Design the wheel shaft of a small robot's gearhead. Positions are from its inner end, z = 0.

A nylon carrier is moulded round the inner end, up to z 1.3, and must not slip or pull off: 0.046 N m and 30 N. A sintered bronze bush, 3 mm bore, supports the shaft from z 1.48 to 6.48 and is slid on from the wheel's end. A wheel follows, its hub starting at z 6.98 and its middle at z 12.13. Customers also fit their own wheels, with a 3 mm D bore, 2.5 mm over the flat, pushed on by hand.

When the robot lands, 55 N acts across the shaft at the wheel's middle. Speed is up to 417 rpm, in room air, with bare hands touching it. 20,000 a year.

Bare hands and damp air call for stainless, and 303 turns freely from bright bar. The bore sizes are given, so the journal is turned to 2.99, which leaves 0.01 in the bush.

The landing load bends the shaft most at the bush's mouth: 55 × 5.65 = 311 N mm on a section modulus of 2.62 mm³, or 119 MPa. The section there is fully round, since the flat starts only at z 7.28. At the flat, nearer the load, the stress is about the same, and cold-drawn 303 takes both.

The flat leaves 2.5 mm and runs out in a 0.5 mm radius, which stops the wheel. The shaft is 13.9 long, so it reaches past the wheel's middle. A 0.5 mm chamfer at the end goes down to the flat and leads wheel and bush on.

At the inner end a spigot, 2.5 across and 1.3 long, is knurled for the nylon to grip. Its step backs the carrier.

The part in CadQuery (millimetres):

```python
"""Output shaft. It stands on its inner end, z = 0; names in _Z are stations from the motor's face, 6.62 below that."""

import cadquery as cq

INPUT_W = 1.1
OUTPUT_W = 2
CARRIER_T = 0.8
END_FLOAT = 0.4  # end play of the gearhead's gears and carriers together
FLOAT = END_FLOAT / 5
WASHER_T = 0.2
LEAD_IN = 0.3
WASHER_Z = 2.2
WASHER_FACE_Z = WASHER_Z + WASHER_T
INPUT_Z = WASHER_FACE_Z + FLOAT
SUN_CARRIER_Z = INPUT_Z + INPUT_W + FLOAT
OUTPUT_Z = SUN_CARRIER_Z + CARRIER_T + FLOAT
OUTPUT_CARRIER_Z = OUTPUT_Z + OUTPUT_W + FLOAT
SHAFT_D, SHAFT_FLAT, SHAFT_END_Z, SHAFT_LEAD = 2.99, 2.5, 20.5, 0.5  # 3 mm D shaft; its chamfer reaches the flat
SPIGOT_D = 2.5  # knurled, but drawn plain
SPIGOT_L = 1.3
SHAFT_L = SHAFT_END_Z - OUTPUT_CARRIER_Z
HUB_Z = 13.6
FLAT_Z, FLAT_R = HUB_Z + LEAD_IN, 0.5  # the flat's round run-out stops the wheel


def flat_outline(start, end):
    """What the 3 mm D shaft lacks toward +y, seen along x, between two heights."""
    y = SHAFT_FLAT - SHAFT_D / 2
    return (
        cq.Workplane("YZ")
        .moveTo(y, end)
        .lineTo(y, start + FLAT_R)
        .tangentArcPoint((FLAT_R, -FLAT_R), relative=True)
        .lineTo(y + 2 * FLAT_R, start)
        .lineTo(y + 2 * FLAT_R, end)
        .close()
    )


flat = flat_outline(FLAT_Z - OUTPUT_CARRIER_Z, SHAFT_L)
shaft = (
    cq.Workplane("XY")
    .circle(SPIGOT_D / 2)
    .extrude(SPIGOT_L)
    .faces(">Z")
    .workplane()
    .circle(SHAFT_D / 2)
    .extrude(SHAFT_L - SPIGOT_L)
    .faces(">Z")
    .edges()
    .chamfer(SHAFT_LEAD)
    .cut(flat.extrude(SHAFT_D, both=True))
)

result = shaft
```
